The base carries a six-axis robot arm on a worktop. Datum: the worktop's surface and the arm's upright axis.

Worktop: four 9 mm holes on a 170 mm circle at 45°, 135° and so on, over M8 threads in a steel plate 15 mm down; two 8 mm pins on the same circle at 0° and 180°, standing 9 mm high.

First joint: a spigot of 137.95 mm whose end rests 86.7 mm up. The turning housing above it starts at 99.7 mm. The spigot has twelve radial M4 threads at height 92.7 mm, at 15° and every 30°, and a 3 mm pin sticking out at 0°, 95.2 mm up. A rubber ring 12 mm wide and 151 mm outside will cover the screws.

Supply lead: M16 x 1.5 gland with a 19 mm hexagon and 8 mm of thread at 90°, 12 mm up; its wires rise through the middle.

An emergency stop tilts or twists the base with 431 Nm. Indoors, IP54. 2,000 a year.

The base is a hollow cone from a 190 mm foot to a 151 mm neck, 98.7 mm high. Inside it widens to about 170 mm between mouths of 140 and 134 mm, so it is gravity die cast in A356 round a sand core, and the fits are machined. Walls are 7 mm.

Tilting loads the two far bolts with 431 / (2 × 0.120 m) = 1,800 N each, light for M8. They go through 8.5 mm holes with seats milled to 18 mm. The scallops above the seats cut into the cone, so 5 mm of metal stands behind them inside.

One pin gets a round hole, the other an 11 mm slot, so a small error in spacing can't jam them.

The gland seals on a flat milled 1.2 mm deep into the foot at 90°. Without it the round foot would fall away under the hexagon by about 0.5 mm at the sides and the top, and miss IP54 there. The flat is 30 mm wide and reaches 24 mm up, so the whole hexagon lies on it, and it leaves 8.8 mm of thread for the gland's 8 mm.

The neck has a 138 mm socket, 12 mm deep, whose ledge carries the spigot. Its wall is 5 mm, with twelve countersunk holes and a 3.4 mm slot for the pin. Outside it is turned to 148 mm, so that the rubber ring ends flush.

CAD program (OpenSCAD, mm):

```openscad
// Base.

$fn = 96;
FINE = 360;  // facets of the large turned faces
eps = 0.01;

SHOULDER_HEIGHT = 180.7;
LEAD_IN = 0.5;
SLIP_FIT = 0.05;
TAP_DRILL = 14.5;    // M16
CLEARANCE = 4.5;     // M4
COUNTERSINK = 2.24;  // ISO 10642 head, in screw diameters
HEAD_SUNK = 0.3;
SEAM_GAP = 1;
KEY_SLOT = 3.4;
KEY_DEPTH = 6;

// The large joint's port
d = 151;
port_z = 81;
ring_w = 12;
ring_t = 1.5;
spigot = 138;
seam_screw = 4;
seam_count = 12;
seat_r = d / 2 - ring_t;
ledge = spigot / 2 - 2;

BASE_D = 190;
BASE_FOOT = 20;
BASE_SEAT = 18;
BASE_WALL = 7;
BASE_BORE = 140;
BASE_H = SHOULDER_HEIGHT - port_z - SEAM_GAP;
BASE_CIRCLE = 170;
BASE_BOLT_HOLE = 8.5;
BASE_SCALLOP = 18;
BASE_PIN = 8;
BASE_PIN_DEPTH = 12;
GLAND_THREAD = 10;
BASE_PIN_SLOT = 11;
LEAD_Z = 12;
GLAND_FLAT = 1.2;  // depth in the round foot

BASE_BOLTS = [45, 135, 225, 315];
neck = BASE_H - ring_w;

// The point at a distance from a corner towards another
function toward(corner, other, size) =
    corner + (other - corner) * size / norm(other - corner);

// Places on a cylinder, their z pointing outward.
module radial(r, z, angles) {
    for (a = angles)
        rotate([0, 0, a]) translate([r, 0, z]) rotate([0, 90, 0]) children();
}

// A hole down from z = 0
module drill(d, depth) {
    translate([0, 0, -depth]) cylinder(d = d, h = depth + eps);
}

module countersink(d, depth) {
    mouth = COUNTERSINK * d / 2 + HEAD_SUNK;
    r = CLEARANCE / 2;
    rotate_extrude()
        polygon([[0, eps], [mouth, eps], [mouth, 0], [r, r - mouth], [r, -depth], [0, -depth]]);
}

module port_holes() {
    radial(seat_r, BASE_H - ring_w / 2, [for (k = [0 : seam_count - 1]) 360 * (k + 0.5) / seam_count])
        countersink(seam_screw, seat_r - spigot / 2 + 1);
    key_l = seat_r - spigot / 2 + 1;
    translate([(seat_r + spigot / 2 - key_l) / 2, -KEY_SLOT / 2, BASE_H - KEY_DEPTH])
        cube([key_l, KEY_SLOT, KEY_DEPTH + eps]);
}

module room() {
    foot = [BASE_BORE / 2, BASE_FOOT + 2];
    shoulder = [BASE_D / 2 - BASE_WALL - 2, BASE_FOOT + 6];
    top = [d / 2 - BASE_WALL + 2, neck - 8];
    difference() {
        rotate_extrude($fn = FINE)
            polygon([
                [0, -eps], [BASE_BORE / 2, -eps], foot,
                toward(shoulder, foot, 2), toward(shoulder, top, 2),
                top, [ledge, neck - 4], [ledge, BASE_H], [0, BASE_H]
            ]);
        for (a = BASE_BOLTS)  // bosses behind the bolt scallops
            rotate([0, 0, a]) translate([BASE_CIRCLE / 2, 0, BASE_FOOT])
                cylinder(r = BASE_SCALLOP / 2 + 5, h = BASE_H);
    }
}

module base_casting() {
    difference() {
        rotate_extrude($fn = FINE)
            polygon([
                [0, 0], [BASE_D / 2, 0], [BASE_D / 2, BASE_FOOT],
                [d / 2, neck], [seat_r, neck], [seat_r, BASE_H],
                [spigot / 2 + LEAD_IN, BASE_H], [spigot / 2, BASE_H - LEAD_IN],
                [spigot / 2, neck], [0, neck]
            ]);
        room();
    }
}

module base_pin_slot() {
    width = BASE_PIN + SLIP_FIT / 2;
    hull()
        for (side = [-1, 1])
            translate([-BASE_CIRCLE / 2 + side * (BASE_PIN_SLOT - width) / 2, 0])
                circle(d = width);
}

difference() {
    base_casting();

    for (a = BASE_BOLTS) rotate([0, 0, a]) {
        hull()
            for (x = [0, BASE_SCALLOP])
                translate([BASE_CIRCLE / 2 + x, 0, BASE_SEAT])
                    cylinder(d = BASE_SCALLOP, h = BASE_H);
        translate([BASE_CIRCLE / 2, 0, -eps])
            cylinder(d = BASE_BOLT_HOLE, h = BASE_FOOT + eps);
    }

    translate([BASE_CIRCLE / 2, 0, -eps])
        cylinder(d = BASE_PIN, h = BASE_PIN_DEPTH + eps);
    translate([0, 0, -eps])
        linear_extrude(BASE_PIN_DEPTH + eps) base_pin_slot();

    radial(BASE_D / 2, LEAD_Z, [90]) {
        // the gland's hexagon seals on this flat
        cube([2 * BASE_FOOT, 2 * BASE_FOOT, 2 * GLAND_FLAT], center = true);
        drill(16, GLAND_THREAD);
        drill(TAP_DRILL, (BASE_D - BASE_BORE) / 2 + 2);
    }

    port_holes();
}
```
